A lifting frame on a truck is guided by upright steel pins, two at each end. Round bushes at one end fix its position. This bush guides a pin at the other end.

- It sits in a 62 mm bore through a bar 32 mm thick.
- The pin is 39.5 mm across and slides up and down by 60 mm.
- Across the truck it must hold the pin within 0.5 mm, against 1.7 kN.
- Under load the frame bends, and the pin leans up to 0.016 rad along the truck. It pivots about a line 194 mm above the bar when raised. The far end leans as much, and this end must absorb both movements.
- Up to 80 mm is free above the bar.
- Grit is about; grease is rare.

The pin has to be held in one direction and left free in the other, so the guiding hole is a slot: 40 mm wide across the truck and 50 mm long along it.

The turned blank is the same as for the round bushes, where a leaning pin would jam in a long bore. At 0.016 rad, 44 mm of bore would need 0.7 mm of play, and only 0.5 is allowed. The guiding land is therefore 8 mm long, which needs 0.13 mm. Below it the bore opens to 52 mm.

The land sits at the top of a head that stands 44 mm above the bar. There it is 154 mm from the pivot line, so both ends' lean adds up to 2 × 0.016 × 154 = 4.9 mm, just inside the slot's 5 mm each way. Level with the bar it would be over 6.

Phosphor bronze tolerates grit and poor greasing. The bush is turned from cast tube, the slot is milled, and a 0.06 mm press fit holds it under its 72 mm head.

The model, in CadQuery:

```python
"""Slotted bush. Its land is drawn out along y."""

import cadquery as cq

LEAD_IN = 1
PRESS = 0.06
BRIDGE_T = 32
PIN_D = 40
BUSH_D, BUSH_HEAD_D, BUSH_HEAD_L, BUSH_RELIEF, BUSH_LAND = 62, 72, 44, 52, 8  # a short land lets the pin lean as the frame bends
BUSH_FLOAT = 5  # each way along the truck in the bushes of one end


def turned(profile):
    """A solid of revolution about z through (diameter, z) corners."""
    return (
        cq.Workplane("XZ")
        .polyline([(d / 2, z) for d, z in profile])
        .close()
        .revolve(360, (0, 0), (0, 1))
    )


BUSH_OUTSIDE = [
    (BUSH_D + PRESS - 2 * LEAD_IN, -BRIDGE_T),
    (BUSH_D + PRESS, -BRIDGE_T + LEAD_IN),
    (BUSH_D + PRESS, 0),
    (BUSH_HEAD_D, 0),
    (BUSH_HEAD_D, BUSH_HEAD_L),
]
BUSH_BORE = [
    (PIN_D + 2 * LEAD_IN, BUSH_HEAD_L),
    (PIN_D, BUSH_HEAD_L - LEAD_IN),
    (PIN_D, BUSH_HEAD_L - BUSH_LAND),
    (BUSH_RELIEF, BUSH_HEAD_L - BUSH_LAND),
    (BUSH_RELIEF, -BRIDGE_T),
]


def make_guide_bush():
    return turned(BUSH_OUTSIDE + BUSH_BORE)


blank = make_guide_bush()
slot = (
    cq.Workplane("XY")
    .workplane(offset=BUSH_HEAD_L)
    .slot2D(2 * BUSH_FLOAT + PIN_D, PIN_D, 90)
    .extrude(-BUSH_LAND)
)

result = blank.cut(slot)
```
